We need 400 plates a year to mount a gripper on a bracket and lead its air out sideways. Origin: middle of the bracket's hole pattern, Z outward from its face.

The bracket has M6 threads at (±26, ±30), 6 mm centring sleeves at (0, ±30) standing 2.3 mm out, and M5 air ports at (−3, ±5.5). On the outer side comes the gripper, 36 mm wide in X, with M4 screws at (±13.5, ±23) and 3 mm dowels at (0, ±26). It carries 1.5 kg, 141.5 mm from the bracket.

Each air line must reach an M5 hose fitting on either X edge. A valve support rests at Y 36 on half the plates and at Y −36 on the others, held by an M3 screw at X −17, Z 4.5. Pressure: up to 8 bar.

Thickness follows from the edge ports. An M5 thread at mid-height of a 9 mm plate has 2 mm of metal on each side. The M6 heads sink 6.2 mm and keep 2.8 mm under them. They lie outside the gripper's 36 mm width, so the plate is bolted on first and the gripper then goes into M4 threads in the plate.

The plate is 64 × 72 mm, and its 6 mm corners are concentric with the M6 holes.

Each air port is sealed by an O-ring in a recess 1.2 mm deep. From there a short riser meets a gallery drilled from the Y edge and plugged. A cross drilling at Y ±15.5 opens it to both X edges. The M3 holes are repeated on both Y edges, so one plate serves either way round.

Aluminium 6061-T6 is milled from both faces, and the edge holes are drilled in a jig.

CAD program (CadQuery, mm):

```python
"""Adapter plate."""

import math
import cadquery as cq

BOLT_Y = 30
SLEEVE_D, SLEEVE_SEAT = 6, 2.5
GROOVE_DEPTH = 1.2
FACE_PITCH = 52
AIR_OFFSET = 3
AIR_Y = 5.5
ADAPTER_X, ADAPTER_Y, ADAPTER_T, ADAPTER_R, ADAPTER_SEAT = 32, 36, 9, 6, 6.2
ADAPTER_PORT_Y, ADAPTER_HOLE_Y, HOLDER_SCREW_X, ADAPTER_GALLERY_X = 15.5, 3.5, 17, -4.5
GRIP_BOLT = (13.5, 23)
GRIP_DOWEL_Y = 26
SIDES = (1, -1)
PITCHES = {2.5: 0.45, 3: 0.5, 5: 0.8}
POINT = 0.5 / math.tan(math.radians(59))  # a drill's point, in diameters


def bored(plane, points, profile):
    """Turned tools at points of a face; the profile is in (radius, height), with the face at height 0."""
    tool = cq.Workplane("XZ").polyline(profile).close().revolve(360, (0, 0, 0), (0, 1, 0)).val()
    return cq.Workplane(plane).pushPoints(points).eachpoint(lambda loc: tool.moved(loc), True)


def drilled(plane, points, d, depth):
    return bored(plane, points, [(0, 0), (d / 2, 0), (d / 2, -depth), (0, -depth - POINT * d)])


def tapped(plane, points, d, depth, core_depth):
    core = round(d - PITCHES[d], 2)
    return bored(plane, points, [
        (0, 0), (d / 2, 0), (d / 2, -depth), (core / 2, -depth),
        (core / 2, -core_depth), (0, -core_depth - POINT * core),
    ])


def reamed(plane, points, d, depth):
    """An H7 hole with a lead-in; the drill runs on past the reamer."""
    r, core = d / 2, round(d - 0.2, 1)
    return bored(plane, points, [
        (0, 0), (r + 0.3, 0), (r, -0.3), (r, -depth), (core / 2, -depth),
        (core / 2, -depth - 0.6), (0, -depth - 0.6 - POINT * core),
    ])


def sleeve_seat(plane, points):
    """An H7 seat with a flat floor for a 6 mm centring sleeve."""
    r = SLEEVE_D / 2
    return bored(plane, points, [(0, 0), (r + 0.3, 0), (r, -0.3), (r, -SLEEVE_SEAT), (0, -SLEEVE_SEAT)])


middle = ADAPTER_T / 2
top = cq.Plane((0, 0, ADAPTER_T), (1, 0, 0), (0, 0, 1))
bottom = cq.Plane((0, 0, 0), (1, 0, 0), (0, 0, -1))

plate = (
    cq.Workplane("XY")
    .box(2 * ADAPTER_X, 2 * ADAPTER_Y, ADAPTER_T, centered=(True, True, False))
    .edges("|Z")
    .fillet(ADAPTER_R)
    .faces(">Z")
    .workplane(origin=(0, 0, 0))
    .rarray(FACE_PITCH, 2 * BOLT_Y, 2, 2)
    .cboreHole(6.4, 10.5, ADAPTER_SEAT)
    .faces(">Z")
    .workplane(origin=(0, 0, 0))
    .rarray(2 * GRIP_BOLT[0], 2 * GRIP_BOLT[1], 2, 2)
    .hole(4)
)

# ports, joined across the plate
plate = plate.cut(
    cq.Workplane("YZ", origin=(0, 0, middle))
    .pushPoints([(side * ADAPTER_PORT_Y, 0) for side in SIDES])
    .circle(3.5 / 2)
    .extrude(ADAPTER_X + 1, both=True)
)
for side in SIDES:
    face = cq.Plane((side * ADAPTER_X, 0, middle), (0, 1, 0), (side, 0, 0))
    plate = plate.cut(tapped(face, [(y, 0) for y in (-ADAPTER_PORT_Y, ADAPTER_PORT_Y)], 5, 5.3, 7))
    plate = plate.cut(tapped(face, [(y, 0) for y in (-ADAPTER_HOLE_Y, ADAPTER_HOLE_Y)], 2.5, 4, 5.5))

    end = cq.Plane((0, side * ADAPTER_Y, middle), (1, 0, 0), (0, side, 0))
    plate = plate.cut(tapped(end, [(x, 0) for x in (-HOLDER_SCREW_X, HOLDER_SCREW_X)], 3, 6.8, 8))
    plate = plate.cut(tapped(end, [(ADAPTER_GALLERY_X, 0)], 3, 3.9, ADAPTER_Y - AIR_Y - 1.3))

# air from the bracket's face to a cross gallery
plate = plate.cut(drilled(bottom, [(ADAPTER_GALLERY_X, side * AIR_Y) for side in SIDES], 2.5, middle))
plate = plate.cut(
    cq.Workplane("XY")
    .pushPoints([(-AIR_OFFSET, side * AIR_Y) for side in SIDES])
    .circle(9.3 / 2)
    .extrude(GROOVE_DEPTH)
)

plate = plate.cut(sleeve_seat(bottom, [(0, side * BOLT_Y) for side in SIDES]))
plate = plate.cut(reamed(top, [(0, side * GRIP_DOWEL_Y) for side in SIDES], 3, 2.5))

result = plate
```
